This part carries the lid latch of a benchtop centrifuge. Measure from the bench under the rotor axis: x right, y back, z up.

- Base plate: top at z = 27, M4 threads at x = -95, 0, 95, y = -184.
- Cross shaft: 10 mm, along x at y = -143, z = 192, in 12 mm bushes with 1 mm flanges. Hooks start at x = ±122.3.
- Gear motor: axis at y = -125.8, z = 127; mounting face at x = 118; M3 threads 25 mm above and below the axis. Its 16 mm crank boss passes outward to a 34 mm disc.
- Switch, outside left: M2 screws at z = 169.5, y = -157 and -147.5.
- Lid sensor, facing back: M2 screws at x = -67 and -53, z = 201.

A cable to the front panel crosses the middle at about z = 150. The housing's deck starts at z = 212.5, and a circuit board's front edge lies at y = -160. Each hook pulls up with 113 N; the motor can push the link with 170 N at mid-stroke. We need 4,000 a year.

Both shaft bearings and the motor must keep their places relative to each other, so one piece holds them all. It is a channel of 3 mm galvanised steel, laser-cut and bent, which needs no dies at 4,000 a year.

The cheeks' outer faces stand at x = ±121. With the 1 mm bush flanges, that leaves 0.3 mm to the hooks. The cheeks run back 68 mm, far enough to carry the motor's axis. The web passes in front of the circuit board, and a 27 mm foot turns forward onto the three base screws.

A 160 x 115 mm window lets the panel cable through. It leaves two 35 mm strips above the foot, with a section modulus of 70 x 3² / 6 = 105 mm³. Two hooks pull 226 N, 23.5 mm behind them: 5.3 Nm, or 51 MPa.

A 36 mm hole clears the crank. The motor's screws are countersunk. All bends have a 3 mm inside radius.

CAD program (OpenSCAD, mm):

```openscad
// Latch frame.

$fn = 96;

SHAFT_Y = -143;
SHAFT_Z = 192;
SHAFT_D = 10;
TAIL = 21;
THROW = 12;
CRANK_Z = 127;
CRANK_Y = SHAFT_Y + sqrt(pow(TAIL, 2) - pow(THROW, 2));
GEAR_SCREWS = [for (z = [-25, 25]) [CRANK_Y, CRANK_Z + z]];
LOCK_SCREWS = [[-157, 169.5], [-147.5, 169.5]];
SENSOR_X = -60;
SENSOR_Z = 201;
PLATE = 3;
BASE = 27;
FRAME_X = 121;
FRAME_Y = -168;
FRAME_SCREWS = [for (x = [-95, 0, 95]) [x, FRAME_Y - 16]];

eps = 0.01;

// Directions of the holes, as rotations of +z
X = [0, 90, 0];
MINUS_X = [0, -90, 0];
Y = [-90, 0, 0];
Z = [0, 0, 0];

function arc(x, y, r, from, to, steps = 24) =
    [for (i = [0 : steps])
        let (a = from + (to - from) * i / steps)
        [x + r * cos(a), y + r * sin(a)]];

// Cylinders that cut through a length of material from each place.
module rods(places, d, length, along = Z) {
    for (p = places)
        translate(p) rotate(along) translate([0, 0, -eps])
            cylinder(d = d, h = length + 2 * eps);
}

// A screw hole through the plate, with its countersink at z = 0.
module countersunk_hole(d, head_d, depth) {
    rotate_extrude()
        polygon([
            [0, -eps], [head_d / 2, -eps], [head_d / 2, 0],
            [d / 2, depth], [d / 2, PLATE + eps], [0, PLATE + eps]
        ]);
}

// A bent angle with its outer corner at (u, v), one leg to -u and one to +v,
// and an inside radius of t.
module angle_section(u, v, leg_u, leg_v, t) {
    polygon(concat(
        arc(u - 2 * t, v + 2 * t, 2 * t, -90, 0),
        [[u, v + leg_v], [u - t, v + leg_v]],
        arc(u - 2 * t, v + 2 * t, t, 0, -90),
        [[u - leg_u, v + t], [u - leg_u, v]]
    ));
}

module channel_section(half, y, leg) {
    bend_x = half - 2 * PLATE;
    bend_y = y + 2 * PLATE;
    polygon(concat(
        [[-half, y + leg]],
        arc(-bend_x, bend_y, 2 * PLATE, 180, 270),
        arc(bend_x, bend_y, 2 * PLATE, 270, 360),
        [[half, y + leg], [half - PLATE, y + leg]],
        arc(bend_x, bend_y, PLATE, 360, 270),
        arc(-bend_x, bend_y, PLATE, 270, 180),
        [[PLATE - half, y + leg]]
    ));
}

module window() {
    translate([0, FRAME_Y + PLATE + eps, 0])
        rotate([90, 0, 0])
            linear_extrude(PLATE + 2 * eps)
                hull()
                    for (x = [-70, 70], z = [65, 160])
                        translate([x, z]) circle(r = 10);
}

module frame() {
    difference() {
        union() {
            translate([0, 0, 88])
                linear_extrude(120)
                    channel_section(FRAME_X, FRAME_Y, 68);
            translate([2 * PLATE - FRAME_X, 0, 0])
                rotate([90, 0, 90])
                    linear_extrude(2 * FRAME_X - 4 * PLATE)
                        angle_section(FRAME_Y + PLATE, BASE, 27, 70, PLATE);
        }
        window();
        rods([[-FRAME_X, SHAFT_Y, SHAFT_Z]], SHAFT_D + 2, 2 * FRAME_X, X);
        rods([[FRAME_X, CRANK_Y, CRANK_Z]], 36, PLATE, MINUS_X);
        for (p = GEAR_SCREWS)
            translate([FRAME_X, p[0], p[1]])
                rotate(MINUS_X)
                    countersunk_hole(3.4, 6.72, 1.66);  // ISO 10642 M3
        rods([for (p = LOCK_SCREWS) [-FRAME_X, p[0], p[1]]], 2, PLATE, X);
        rods([for (x = [-7, 7]) [SENSOR_X + x, FRAME_Y, SENSOR_Z]], 2, PLATE, Y);
        rods([for (p = FRAME_SCREWS) [p[0], p[1], BASE]], 4.5, PLATE);
    }
}

frame();
```
